A small lift lowers cups to the customer in a coffee kiosk. This part holds its drive together, so that the lift can be built on the bench and then screwed to a sheet wall. There are two lifts in a kiosk, so 400 a year.

Heights are from the motor's mounting face; "forward" is from the face that the rail lies on.
- Rail: 15 mm wide and 400 mm long, from 15 mm up, with M3 screws every 40 mm from 35 to 395. Its carriage, 32 mm wide and 42.1 long, has its underside 4 mm forward. The carriage's middle travels from 40 to 390 mm, and it needs firm end stops.
- Motor, below: 42.3 mm square, 22 mm pilot, four M3 screws on a 31 mm square. Its 8 mm screw runs 30.5 mm forward and ends at 433 mm, in a bush with a 10 mm body.
- Two end switches, 22 mm right of the rail's middle, at 40 and 390 mm, each on two M3 screws 14 mm apart.
- The lift's arm, 36 mm wide, is carried 45 mm forward. At the top of the travel it reaches up to 438 mm, past the end of this part.
- The wall ends at 434 mm. It takes M5 socket screws, with heads 8.5 mm across and 5 mm high.
- Peak thrust 120 N. Coffee drips here.

Motor, rail and far bush have to line up, so they all sit on one piece: a strip of 3 mm stainless, 64 mm wide and 430 high, with both ends folded forward. The lower flange takes the motor and the upper one the bush. Laser and press brake make it without welding, and 304 needs no coat that drips could lift.

Thrust bends the lower flange: 120 N × 30.5 mm = 3.7 N m on 64 x 3 mm, or 38 MPa. The 3 mm also gives six turns of M3 thread, so rail and switches are screwed straight into the back.

Only two M5 screws hold it to the wall, and they are the end stops too. They sit 12.5 mm off the rail's middle, at 14.7 and 415.3 mm, where the carriage's ends meet their heads just as the travel runs out. The heads overlap the carriage by 1 mm in height, so they must be socket heads: it would pass over button heads, which are 2.75 mm high.

The upper flange ends 42.5 mm forward, which leaves the passing arm 2.5 mm. A flange 2 mm longer would leave it 0.5 mm, which a press brake's usual ±0.5 mm can use up. The bush's hole still has 7 mm of metal in front of it.

The part in build123d (millimetres):

```python
"""Lift spine. z is the height from the motor's mounting face, and forward is -y.

The code also serves the spines of a door and a shutter; only those two have guard switches."""

import math
from collections import namedtuple
from build123d import *

SHEET = 1.5
CLEARANCE = {3: 3.4, 4: 4.5, 5: 5.5, 6: 6.6, 8: 9, 10: 11}
WELL_W = 290
WELL_DEPTH = 250
LIFT_TRAVEL = 350
LIFT_MOTOR_Z = 684
DOOR_AXIS_Y, DOOR_TRAVEL, DOOR_MOTOR_Z = 60, 270, 385
SHUTTER_W = 140
SHUTTER_TRAVEL = 130
SHUTTER_AXIS_Z = 1045
SPINE_W, SPINE_T, SPINE_LOW, SPINE_OVER = 64, 3, 40, 80
RAIL_H = 16
RAIL_PITCH = 40
CARRIAGE_L = 42.1
BLOCK_W = 36
BLOCK_T = 29
SCREW_Y = -RAIL_H - BLOCK_T / 2
NEMA_HOLES = 31
NEMA_PILOT = 22
SWITCH_X = 22
SWITCH_PITCH = 14
GUARD_SWITCH = (28, 8, 12)
GUARD_X = 31.5
GUARD_OVERLAP = 5  # a guard switch sees only this much of the carriage's end
Stepper = namedtuple("Stepper", "length brake amps rated peak grams")  # brake: its length; rated and peak: thrust in N
LIFT_STEPPER, LIGHT_STEPPER = Stepper(48, 0, 2, 50, 120, 364), Stepper(25, 28, 1, 30, 65, 370)  # door and shutter can't push a hand with 75 N
DOWN = (Align.CENTER, Align.CENTER, Align.MAX)
FRONT = Plane.XZ  # seen from the customer: x across, y up, normal toward the customer
SIDES = (-1, 1)


def grid(across, along):
    return [(x * across / 2, y * along / 2) for x in SIDES for y in SIDES]


def outline(points, plane=Plane.XY):
    """A closed outline; a third number rounds that corner."""
    corners = [p[:2] for p in points]
    if sum(a[0] * b[1] - a[1] * b[0] for a, b in zip(corners, corners[1:] + corners[:1])) < 0:
        corners.reverse()
    with BuildSketch(plane) as sketch:
        Polygon(*corners, align=None)
        for x, y, radius in (p for p in points if len(p) > 2):
            fillet(sketch.vertices().sort_by_distance((x, y, 0))[0], radius)
    return sketch.sketch


def strip(line, t, radius, plane=Plane.XY):
    """Section of bent sheet: the metal lies left of the line, and each bend has this inner radius."""
    points = [Vector(*p) for p in line]
    lefts = [Vector(0, 0, 1).cross((b - a).normalized()) for a, b in zip(points, points[1:])]
    near, far = [line[0]], [tuple(points[0] + lefts[0] * t)[:2]]
    for p, a, b in zip(points[1:-1], lefts, lefts[1:]):
        q, leftward = p + (a + b) * (t / (1 + a.dot(b))), a.cross(b).Z > 0
        near.append((p.X, p.Y, radius + t * leftward))
        far.append((q.X, q.Y, radius + t * (not leftward)))
    return outline([*near, line[-1], tuple(points[-1] + lefts[-1] * t)[:2], *far[::-1]], plane)


def bore(diameter, depth):
    """A hole that goes down from the open locations only."""
    Cylinder(diameter / 2, depth, align=DOWN, mode=Mode.SUBTRACT)


def block(xs, ys, zs, mode=Mode.ADD):
    with Locations((sum(xs) / 2, sum(ys) / 2, sum(zs) / 2)):
        Box(abs(xs[1] - xs[0]), abs(ys[1] - ys[0]), abs(zs[1] - zs[0]), mode=mode)


LIFT_AXIS = Pos(0, WELL_DEPTH - SHEET - SPINE_T, LIFT_MOTOR_Z)  # z along the screw, the carriage toward -y
DOOR_AXIS = Pos(SPINE_T - WELL_W / 2, DOOR_AXIS_Y, DOOR_MOTOR_Z) * Rot(0, 0, 90)
SHUTTER_CARRIAGE = (BLOCK_W - SHUTTER_W) / 2
SHUTTER_AXIS = Plane((SHUTTER_CARRIAGE - SPINE_LOW, WELL_DEPTH + SPINE_T, SHUTTER_AXIS_Z), x_dir=(0, 0, 1), z_dir=(1, 0, 0)).location  # behind the sheet wall
Slide = namedtuple("Slide", "axis travel risen stepper carrier guarded")  # each is drawn low or shut; where it is guarded, a switch reports it shut
SLIDES = {"lift": Slide(LIFT_AXIS, LIFT_TRAVEL, 0, LIFT_STEPPER, "Lift arm", False),
          "door": Slide(DOOR_AXIS, DOOR_TRAVEL, DOOR_TRAVEL, LIGHT_STEPPER, "Door carrier", True),
          "shutter": Slide(SHUTTER_AXIS, SHUTTER_TRAVEL, 0, LIGHT_STEPPER, "Shutter", True)}


def stop_screws(travel):
    """The two screws that hold a spine; the carriage stops on their heads."""
    reach = CARRIAGE_L / 2 + 4.25
    return [(12.5, SPINE_LOW - reach), (-12.5, SPINE_LOW + travel + reach)]


def rail_holes(travel):
    count = (travel + 38) // RAIL_PITCH + 1
    return [SPINE_LOW + travel / 2 + RAIL_PITCH * (k - (count - 1) / 2) for k in range(count)]


def end_switches(travel):
    return [(SWITCH_X, SPINE_LOW), (SWITCH_X, SPINE_LOW + travel)]


def guard_switches(slide):
    """At the leading end of the shut carriage, across the rail from the stop screw."""
    way = 1 if slide.risen else -1
    return [(way * GUARD_X, SPINE_LOW + slide.risen + way * ((CARRIAGE_L + GUARD_SWITCH[1]) / 2 - GUARD_OVERLAP))] * slide.guarded


END_HOLES, GUARD_HOLES = [(0, side * SWITCH_PITCH / 2) for side in SIDES], [(side * SWITCH_PITCH / 2, 0) for side in SIDES]


def switch_screws(switches, pattern):
    return [(x + u, z + v) for x, z in switches for u, v in pattern]


def switch_holes(slide):
    return switch_screws(end_switches(slide.travel), END_HOLES) + switch_screws(guard_switches(slide), GUARD_HOLES)


slide = SLIDES["lift"]

travel = slide.travel
top, reach = travel + SPINE_OVER, SCREW_Y - 25
with BuildPart() as part:
    extrude(strip([(reach, 0), (SPINE_T, 0), (SPINE_T, top), (SCREW_Y - 12, top)], SPINE_T, SPINE_T, Plane.YZ), SPINE_W / 2, both=True)  # the lift's arm passes 2.5 in front of the upper flange
    for x, z in guard_switches(slide):  # an ear for the guard switch
        block((0, x + math.copysign(GUARD_SWITCH[0] / 2, x)), (0, SPINE_T), (z - 7, z + 7))
    with Locations((0, SCREW_Y, SPINE_T)):
        bore(NEMA_PILOT + 0.3, SPINE_T)
        with Locations(*grid(NEMA_HOLES, NEMA_HOLES)):
            bore(CLEARANCE[3], SPINE_T)
    with Locations((0, SCREW_Y, top)):
        bore(10, SPINE_T)
    with Locations(FRONT):
        with Locations(*[(0, z) for z in rail_holes(travel)], *switch_holes(slide)):
            bore(3, SPINE_T)
        with Locations(*stop_screws(travel)):
            bore(CLEARANCE[5], SPINE_T)

result = part.part
```
